Design a pointed foot for a small walking robot, for grip on carpet. Its root faces the flat end of the shin; call the middle of that root face the datum. The knee axis is 28.7 mm behind it, and the tip should touch the ground about 80 mm from that axis.

An ABS plate closes the root for good and carries the fixing screws. The plate is 27.4 × 15.8 mm at its outer face and 2.2 mm thick, with edges bevelled by 14°. It must stand 0.2 mm proud of the root. Two 6 mm bosses on it, 11 mm apart across the foot's width, reach 9 mm in from its outer face.

The knee servo can push the tip sideways with 2.3 N. Every gram here is lifted at each step, so keep it light. Annual need: 5,000.

At 51.2 mm long the tip lands 80 mm from the knee. The root is about 32 × 19 mm, enough to frame the plate, and the foot tapers to a rounded point some 6 mm wide that can enter carpet pile.

Made solid, it would be heavy, and its 19 mm root would cool slowly and sink. So it is injection moulded with a core that enters 47.5 mm from the root. The walls are about 2 mm or more behind the root. Strength does not set them: halfway along, 2.3 N × 26 mm gives about 0.1 MPa.

ABS matches the plate, so the two can be welded by ultrasound. The mouth has the plate's 14° bevel, which centres it, and a 0.8 mm ledge 2 mm down. The 2.2 mm plate therefore stands 0.2 mm proud. Behind the ledge the hollow narrows by 0.7° a side for the core's release and clears both bosses.

The part in build123d (millimetres):

```python
"""Claw."""

import math
from functools import cache
from build123d import *

DRAFT = 0.7  # on long faces along a mould's pull
FOOT_EDGE_R, FOOT_ROOT_R = 1.7, 3.2
CLAW_L, CLAW_TIP_R = 51.2, 3.2
CLAW_HALF_W = (16.1, 13.3, 3)  # at the root, half way and the tip
CLAW_OUTER, CLAW_INNER = (9.6, 7.5, -1.4), (-9.6, -8.3, -6.2)  # heights at the same places
FOOT_WALL, FOOT_CORE_R = 2.2, 1  # wall, and rounding of the hollow's edges
CLAW_CORE_L = 47.5
PLATE_W = 27.5
PLATE_H = 15.9
PLATE_R = 3.2
PLATE_T = 2.2
PLATE_BEVEL = 14
LEDGE, PLATE_PROUD = 0.8, 0.2  # it is welded onto a ledge and stands proud, so the foot screws clamp only the plate and the shin's flat end


def tan(degrees):
    return math.tan(math.radians(degrees))


def border(faces):
    """The edges round a patch of faces."""
    edges = [edge for face in faces for edge in face.edges()]
    return [edge for edge in edges if sum(edge.is_same(other) for other in edges) == 1]


def rounded_foot(plan, side, radius):
    """The solid common to a plan and a side profile, rounded along its flanks."""
    with BuildPart() as foot:
        extrude(plan, CLAW_L, both=True)
        extrude(side, CLAW_L, both=True, mode=Mode.INTERSECT)
        fillet(border(foot.faces().filter_by(lambda f: abs(f.normal_at().Z) < 0.01)), radius)
    return foot.part


def between_arcs(first, second):
    """The face between two arcs, each through three points."""
    with BuildSketch() as sketch:
        with BuildLine():
            one, other = ThreePointArc(*first), ThreePointArc(*second)
            Line(one @ 0, other @ 0)
            Line(one @ 1, other @ 1)
        make_face()
    return sketch.sketch


def claw_body(inset, length, root_r, tip_r, edge_r):
    flank = [(-CLAW_L * k / 2, y - inset) for k, y in enumerate(CLAW_HALF_W)]
    stations = (0.2, -CLAW_L / 2, -CLAW_L - 0.2)
    with BuildSketch() as plan:
        add(between_arcs(flank, [(x, -y) for x, y in flank]))
        Rectangle(length, CLAW_L, align=(Align.MAX, Align.CENTER), mode=Mode.INTERSECT)
        fillet(plan.vertices().group_by(Axis.X)[-1], root_r)
        fillet(plan.vertices().group_by(Axis.X)[0], tip_r)
    side = between_arcs([(x, z - inset) for x, z in zip(stations, CLAW_OUTER)], [(x, z + inset) for x, z in zip(stations, CLAW_INNER)])
    return rounded_foot(plan.sketch, Plane.XZ * side, edge_r)


def plate_outline(inset):
    with BuildSketch() as sketch:
        RectangleRounded(PLATE_W - 2 * inset, PLATE_H - 2 * inset, PLATE_R - inset)
    return sketch.sketch


def foot_mouth(slant=0):
    """The foot plate's seat, and behind its ledge the way of the mould's core, which sinks by slant."""
    seat = PLATE_T - PLATE_PROUD
    inset = seat * tan(PLATE_BEVEL)
    with BuildPart() as mouth:
        for depth, less, sink in ((seat, inset + LEDGE, 0), (seat + CLAW_L, inset + LEDGE + CLAW_L * tan(DRAFT), CLAW_L * tan(slant))):
            with BuildSketch(Plane.YZ.offset(-depth)):
                add(Pos(0, -sink) * plate_outline(less))
        loft(ruled=True)
        extrude(Plane.YZ.offset(-seat) * plate_outline(inset), 2 * seat, taper=-PLATE_BEVEL)
    return mouth.part


@cache
def claw_room():
    with BuildPart() as room:
        add(claw_body(FOOT_WALL, CLAW_CORE_L, FOOT_CORE_R + 0.2, FOOT_CORE_R + 0.2, FOOT_CORE_R))
        Box(2 * PLATE_T, 2 * PLATE_W, 2 * PLATE_H)
        add(foot_mouth(), mode=Mode.INTERSECT)
    return room.part


with BuildPart() as claw:
    add(claw_body(0, CLAW_L, FOOT_ROOT_R, CLAW_TIP_R, FOOT_EDGE_R))
    add(claw_room(), mode=Mode.SUBTRACT)

result = claw.part
```
